Each wheel of a climbing robot hangs under a slewing ring and is steered by a gearmotor. One piece must carry ring and motor, and bolt to the frame.

Datum: the steering axis, at the level of the frame pad's top. x runs to the pad.

- Pad: 80 × 108, centred at x = 158. Four M8 threads at ±25, ±42 from its centre; two 6 mm dowels at 0, ±42.
- Ring, below: 95 outside, six M5 threads on a circle of 80. Its top stands 2 mm above the datum. Everything inside 64 turns, and a cable rises through the middle.
- Motor, above, at x = 94.5: head 52 across, pilot 32, four M4 threads on a circle of 44. Its 36 mm shaft must end 30 mm below the datum.
- Load: 1.75 kN downward on the steering axis, when the wheel is pulled off its steel wall.
- Outdoors. Eight a year.

Ring, motor and pad must keep their places to each other, so I mill all their seats in one 12 mm plate of 6061-T6. It is 108 wide, like the pad, and rounded about the steering axis.

The ring sits in a 95 bore, 2 deep, which centres it. A 66 hole clears the turning part and lets the cable through. The shaft's length puts the motor's face 6 mm above the datum, so its head is sunk 6 deep in a pocket of 53, with the 32 pilot bore below.

That pocket weakens the span between ring and pad. The moment there is 1750 × 94.5 = 165 Nm. The two full-thickness strips beside it, 55 mm together, have 1320 mm³, which gives 125 MPa, under half of yield. Dowel holes set the plate's position before the M8 clamp it. A window over the pad saves weight.

CAD program (CadQuery, mm):

```python
"""Steering plate."""

import cadquery as cq

CLEAR = {3: 3.4, 4: 4.5, 5: 5.5, 6: 6.6, 8: 9, 10: 11, 16: 17.5}  # ISO 273 medium
LEAD_IN = 0.5
GROOVE = 2  # how deep the slewing ring stands in the plate
TRACK = 650
PLATE_T = 12
PAD_X = 167
PAD_L = 80
PAD_W = 108
PAD_DOWELS = [(0, 42), (0, -42)]
PINION_Z = 18
HEAD_PILOT = 32
HEAD_BOLTS = 44
STEER_SUNK = 6
STEER_M = 1.5
STEER_Z = 108
STEER_X = STEER_M * (STEER_Z + PINION_Z) / 2
RING_MID = 64
RING_D = 95
RING_OUTER = 80
PAD_IN = TRACK / 2 - PAD_X
DRIVE_HEAD_D = 52


def make_steering_plate():
    end = PAD_IN + PAD_L / 2
    plate = (
        cq.Workplane("XY")
        .moveTo(0, -PAD_W / 2)
        .lineTo(end, -PAD_W / 2)
        .lineTo(end, PAD_W / 2)
        .lineTo(0, PAD_W / 2)
        .threePointArc((-PAD_W / 2, 0), (0, -PAD_W / 2))
        .close()
        .extrude(PLATE_T)
        .edges("|Z and >X")
        .fillet(6)
    )

    # Seat and holes of the slewing ring
    plate = (
        plate.faces("<Z").workplane(origin=(0, 0, 0))
        .circle(RING_D / 2).cutBlind(-GROOVE)
        .faces("<Z").edges(cq.selectors.RadiusNthSelector(1)).chamfer(LEAD_IN)
        .faces(">Z").workplane(origin=(0, 0, 0))
        .hole(RING_MID + 2)
        .faces(">Z").workplane(origin=(0, 0, 0))
        .polarArray(RING_OUTER / 2, 0, 360, 6).hole(CLEAR[5])
    )

    # Seat and holes of the drive head
    plate = (
        plate.faces(">Z").workplane(origin=(STEER_X, 0, 0))
        .circle((DRIVE_HEAD_D + 1) / 2).cutBlind(-STEER_SUNK)
        .faces(">Z").workplane(offset=-STEER_SUNK, origin=(STEER_X, 0, 0))
        .cskHole(HEAD_PILOT, HEAD_PILOT + 2 * LEAD_IN, 90)
        .faces(">Z").workplane(origin=(STEER_X, 0, 0))
        .polarArray(HEAD_BOLTS / 2, 45, 360, 4).hole(CLEAR[4])
    )

    # Pad screws, dowels and window
    return (
        plate.faces(">Z").workplane(origin=(PAD_IN, 0, 0))
        .rarray(2 * 25, 2 * 42, 2, 2).hole(CLEAR[8])
        .faces("<Z").workplane(origin=(PAD_IN, 0, 0))
        .pushPoints(PAD_DOWELS).cskHole(6, 6 + 2 * LEAD_IN, 90)
        .faces(">Z").workplane(origin=(PAD_IN, 0, 0))
        .placeSketch(cq.Sketch().rect(56, 50).vertices().fillet(12))
        .cutThruAll()
    )


result = make_steering_plate()
```
